- Floor of an incubator cabinet, between its feet and a water tank. 3,000 a year; drips are likely.
- Datum: x from the centre, y back from the cabinet front, z up from this piece's underside.
- Outer wrap, 1.2 mm steel, 851 high, welded on: inside faces at x ±328.8 and y 565.8, lower edge at z 0.
- M8 feet with weld nuts at x ±310, y 24 and 543.
- Two tank skids lie on it, with M5 screws at x ±280, y 70 and 490; their webs stand at x ±298.
- Kick plate, 36 high, back face at y 1.2; M4 screws at x ±290, z 19, into press-in nuts with 5.4 mm shanks.
- Drain coupling, 20 mm across, at x 207, z 21, reached from the front with the kick plate off; that plate has no opening.
- Load with water and samples: 2.6 kN. On an uneven floor two diagonal feet carry it.

Two feet may carry 1.3 kN each, so the floor is 3 mm steel. Inside a painted cabinet DC01 is enough. It is laser-cut, folded into a shallow tray, and powder-coated after welding against drips.

The skid webs come down only 12 mm inboard of the feet, so the floor sees little bending across. Lengthwise, the 28 mm side flanges are welded to the wrap, whose tall walls span from foot to foot as deep beams.

The front flange rises to 36 mm, as high as the kick plate it backs, and holds that plate's nuts. It is cut away for 36 mm at the drain, so that a hose can reach the coupling.

The corners stay open, which saves four welds. The skid holes are 6.5 mm for M5 screws. That gives 0.75 mm of play each way for a welded tank that never comes out exact.

CAD program (FreeCAD, mm):

```python
"""Base."""

import FreeCAD as App
import Part
from FreeCAD import Vector
import math

WIDTH = 660
DEPTH = 567
SHEET = 1.2
HEAVY = 3
WRAP_Z0 = 25
FEET = [(x, y) for x in (-310, 310) for y in (24, 543)]
KICK_SCREWS = [(x, 44) for x in (-290, 290)]
PANEL_W = 604
PANEL_Z0 = 62
SKID_X, SKID_Y, SKID_PITCH = 280, 280, 420
SKID_SCREWS = [(x, SKID_Y + y) for x in (-SKID_X, SKID_X) for y in (-SKID_PITCH / 2, SKID_PITCH / 2)]
DRAIN_X = 207

FLAT = App.Placement()
# x along the part's y, y along its z
SIDEWAYS = App.Placement(Vector(0, 0, 0), App.Rotation(Vector(0, 1, 0), Vector(0, 0, 1), Vector(1, 0, 0), "ZXY"))


def upright(y=0, z=0):
    """The plane across x and z at y; heights on it count from z."""
    return App.Placement(Vector(0, y, z), App.Rotation(Vector(1, 0, 0), 90))


def holes(plane, diameter, spots, reach=5):
    """Cylinders to cut, reaching to both sides of the plane."""
    tools = []
    for x, y in spots:
        tool = Part.makeCylinder(diameter / 2, 2 * reach)
        tool.Placement = plane * App.Placement(Vector(x, y, -reach), App.Rotation())
        tools.append(tool)
    return tools


def folded(plane, x0, x1, left, right, wall, length):
    """Bent sheet, centred on the plane: a floor from x0 to x1 with a flange up at each end."""
    radius = 2 * wall

    def point(x, y):
        return Vector(x, y, -length / 2)

    def line(a, b):
        return Part.LineSegment(point(*a), point(*b)).toShape()

    def bend(x, r, side):
        """Quarter round from the flange to the floor, about (x, radius)."""
        d = r * math.sqrt(0.5)
        return Part.Arc(
            point(x + side * r, radius), point(x + side * d, radius - d), point(x, radius - r)
        ).toShape()

    a, b = x0 + radius, x1 - radius
    inner = radius - wall
    profile = Part.Wire([
        line((x0, left), (x0, radius)),
        bend(a, radius, -1),
        line((a, 0), (b, 0)),
        bend(b, radius, 1),
        line((x1, radius), (x1, right)),
        line((x1, right), (x1 - wall, right)),
        line((x1 - wall, right), (x1 - wall, radius)),
        bend(b, inner, 1),
        line((b, wall), (a, wall)),
        bend(a, inner, -1),
        line((x0 + wall, radius), (x0 + wall, left)),
        line((x0 + wall, left), (x0, left)),
    ])
    strip = Part.Face(profile).extrude(Vector(0, 0, length))
    strip.Placement = plane
    return strip


x, high = WIDTH / 2 - SHEET, PANEL_Z0 - WRAP_Z0 - 1
base = folded(upright(DEPTH / 2), -x, x, 28, 28, HEAVY, DEPTH - 16)
base = base.fuse(folded(SIDEWAYS, SHEET, DEPTH - SHEET, high, 28, HEAVY, PANEL_W - 4)).removeSplitter()
base = base.cut(Part.makeBox(36, 8, high, Vector(DRAIN_X - 18, 0, 0)))
base = base.cut(
    holes(FLAT, 9, FEET)
    + holes(FLAT, 6.5, SKID_SCREWS)
    + holes(upright(0, -WRAP_Z0), 5.4, KICK_SCREWS)
)

result = base.removeSplitter()
Part.show(result)
```
